In a spring-applied motor brake, this hub passes 1.7 N m, either way, from the shaft to a friction disc that must stay free to slide along it. The shaft offers a seat 12.53 mm across and 9 mm long behind a 14.8 mm shoulder, which is the datum. The disc's hole is a 17.1 mm square with 1.5 mm corner radii and reaches from 4.0 to 10.1 mm behind the shoulder. An armature plate that doesn't turn starts at 10.5 mm, with a bore of only 13.5 mm, and must never be touched. The disc is put on blind, from the rear. The brake runs dry; 4,000 hubs are needed each year.

A square drive lets the disc float and needs no loose key. The hub is turned from C45 bar, and its four flats are milled 17 mm apart, which leaves the disc 0.1 mm of play.

The bar's 22 mm diameter trims the square's corners, so they clear the radii in the disc's hole by about 0.5 mm. The flats are 6 mm long and overlap the disc by 5 mm, lead-ins included. Their rear edges have 0.5 mm lead-ins, because the disc has to find them unseen.

The bore is 12.5 mm, a press of 0.03 mm. With the bore at its largest, 0.019 mm is left, about 72 MPa on the seat; at a friction of 0.12 that holds some 17 N m, ten times the brake's torque, so no key is needed. The hub is 9 mm long and ends 1.5 mm before the armature.

The model, in build123d:

```python
"""Brake hub."""

from build123d import *

LEAD_IN = 0.5
HUB_FLATS = 17
HUB_FLAT_L = 6
HUB_D = 22
HUB_BORE = 12.5
HUB_L = 9
MIN_Z = (Align.CENTER, Align.CENTER, Align.MIN)
MAX_Z = (Align.CENTER, Align.CENTER, Align.MAX)


def ring(bore, outside, length, edge=0):
    with BuildPart() as part:
        with BuildSketch():
            Circle(outside / 2)
            Circle(bore / 2, mode=Mode.SUBTRACT)
        extrude(amount=length)
        if edge:
            chamfer(part.edges().filter_by(GeomType.CIRCLE), edge)
    return part.part


with BuildPart() as hub:
    with Locations((0, 0, HUB_L)):
        Box(HUB_FLATS, HUB_FLATS, HUB_FLAT_L, align=MAX_Z)
    chamfer(hub.edges().group_by(Axis.Z)[-1], LEAD_IN)
    Cylinder(HUB_D, HUB_L - HUB_FLAT_L, align=MIN_Z)
    add(ring(HUB_BORE, HUB_D, HUB_L, LEAD_IN), mode=Mode.INTERSECT)

result = hub.part
```
